- The pin joins spring, handle and rotor in a snap mechanism. It swings on a 25 mm radius.
- Datum: mid-plane of the spring's guide, distances along the pin; "in" is toward the rotor.
- Guide: 2.5 mm thick, 7.7 mm eye, free to turn, between two crank plates.
- Crank plates: 1.5 to 4 mm on each side, holes 6.2 mm. Both must move with the pin as one piece.
- Drive arm: 4.2 to 7.2 mm out; its notch pushes the pin.
- Fixed plates: 7.4 to 9.4 mm, both ways. The ends of their 7 mm wide slots stop the pin.
- Rotor ring: 10.6 to 13.6 mm in; the pin pushes it.
- Box wall: 11.2 mm out.
- Loads: spring 239 N, drive arm 244 N, rotor ring 196 N if the contacts weld.
- Greased, out of the rain; 100,000 a year.

Everything hangs on one pin, so its steps do the spacing. A central collar, 7.5 mm across and 3 mm long, carries the guide's eye and keeps the crank plates apart, with 0.5 mm of side play for the guide.

Beside the collar, 2.5 mm on each side is knurled to 6.3 mm. Pressed into the 6.2 mm holes, it locks both plates without welding. The 6 mm ends pass freely through the same holes, so the plates go on from either side.

The pin reaches 9.6 mm out, through the fixed plate, and 13.6 mm in, right across the rotor ring. That inner end is the weak one: 196 N acts 8.1 mm beyond the crank plate, and 1.6 Nm on a 6 mm round is 75 MPa.

C10C wire is cold-headed to raise the collar, the knurls are rolled, and zinc follows. Chamfers of 0.4 mm lead the ends in.

The part in OpenSCAD (millimetres):

```openscad
// Crank pin.

$fn = 96;

CLIP_T = 0.7;
PIN_D = 6;
PIN_COLLAR = 7.5;
COLLAR_L = 3;
KNURL_D = 6.3;
ARM_T = 3;
PLATE_T = 2.5;
FRAME_T = 2;
RUN = 0.2;
CHEEK_Y = 84;
CHEEK_GAP = 14.8;
FRAME_Y = CHEEK_Y - FRAME_T - CHEEK_GAP;
ARM_Y = CHEEK_Y - FRAME_T - RUN;
OUTER_Y = ARM_Y - ARM_T - RUN;
GUIDE_Y = OUTER_Y - PLATE_T - COLLAR_L / 2;
INNER_Y = GUIDE_Y - COLLAR_L / 2;
CLIPS_Y = [INNER_Y - PLATE_T - RUN, FRAME_Y - FRAME_T - RUN];
RING_Y = CLIPS_Y[1] - CLIP_T - 0.3;
PIN_OUT = CHEEK_Y + RUN - GUIDE_Y;
PIN_IN = GUIDE_Y - RING_Y + ARM_T;
PIN_CHAMFER = 0.4;

module chamfered_cylinder(h, d, c) {
    hull() {
        cylinder(h = h, d = d - 2 * c);
        translate([0, 0, c])
            cylinder(h = h - 2 * c, d = d);
    }
}

module pin() {
    union() {
        translate([0, 0, -PIN_OUT])
            chamfered_cylinder(PIN_OUT + PIN_IN, PIN_D, PIN_CHAMFER);
        cylinder(h = COLLAR_L + 2 * PLATE_T, d = KNURL_D, center = true);
        cylinder(h = COLLAR_L, d = PIN_COLLAR, center = true);
    }
}

pin();
```
